Each steering column of a field robot stands 170 mm beyond the end wall of an equipment box, held by two horizontal plates that are welded to the box: the upper face of the lower plate and the underside of the upper one are 313 mm apart. This part stiffens the two plates against the wheel's vertical force, 1 kN at rest and 2 kN on rough ground, in the vertical plane through the column's axis and square to the end wall. The column is 102 mm in diameter between the plates and is pushed up through them after welding; the robot works outdoors, and the shop needs 40 parts a year. The end wall is 2 mm sheet. On one end of each box, a vent and a laser scanner are later screwed flat against it, 2 mm from this part's outboard face.

The two plates alone would bend like shelves under the column. An upright plate between them turns plates and web into one deep bracket, with 2 kN × 0.17 m = 340 N m at the box.

It is laser-cut from 4 mm S355 and welded to both plates and the end wall. The seam at the wall runs along the inboard face only, because a bead on the other face would get under the vent and the scanner. With a 1.4 mm throat over 313 mm, it carries 2 kN in shear at under 5 MPa. Even if it took the whole 340 N m too, without the plates' own seams, bending would add only 340,000 / (1.4 × 313² / 6) = 15 MPa. Rain would creep into the unwelded side of this joint and rust it, so that side is closed with a thin line of paintable sealant before painting. The web needs no bend.

- **Reach:** it starts 77 mm from the column's axis. That leaves 26 mm beside the 102 mm column, so the column slides in freely.
- **Height:** 313 mm, the full gap, so both long ends can be welded.
- **Waist:** between the plates it narrows from 93 to 35 mm. The forces enter at the plates and run down the box wall, so the cut-out material would do little. It saves about 0.35 kg a piece. A 60 mm radius eases the force into the narrow part.

CAD program (build123d, mm):

```python
"""Column web."""

from build123d import *

WHEELBASE = 1300
COLUMN_LOW = 937
COLUMN_FLANGE = 138
COLUMN_FLANGE_T = 17
BOX_L = 960
BOX_TOP = 1275
LOWER_PLATE_T = 8
WEB_T = 4
LOWER_PLATE_Z = COLUMN_LOW + COLUMN_FLANGE_T
REACH = (WHEELBASE - BOX_L) / 2  # from a steering axis to the box's end


def outline(corners, plane=Plane.XY):
    """A polygon; a corner's third number is its radius."""
    points = [Vector(*c[:2]) for c in corners]
    turn = sum(a.cross(b).Z for a, b in zip(points, points[1:] + points[:1]))
    with BuildSketch(plane) as sketch:
        Polygon(*(points if turn > 0 else points[::-1]), align=None)
        for point, corner in zip(points, corners):
            if len(corner) > 2 and corner[2]:
                fillet(sketch.vertices().sort_by_distance(point)[0], corner[2])
    return sketch.sketch


half, near = (BOX_TOP - LOWER_PLATE_Z - LOWER_PLATE_T) / 2, COLUMN_FLANGE / 2 + 8
waist = [(near, half), (near, half - 12, 8), (REACH - 35, half - 110, 60)]
with BuildPart() as part:
    extrude(outline([(REACH, half), *waist, *[(p[0], -p[1], *p[2:]) for p in waist[::-1]], (REACH, -half)], Plane.YZ), amount=WEB_T / 2, both=True)

result = part.part
```
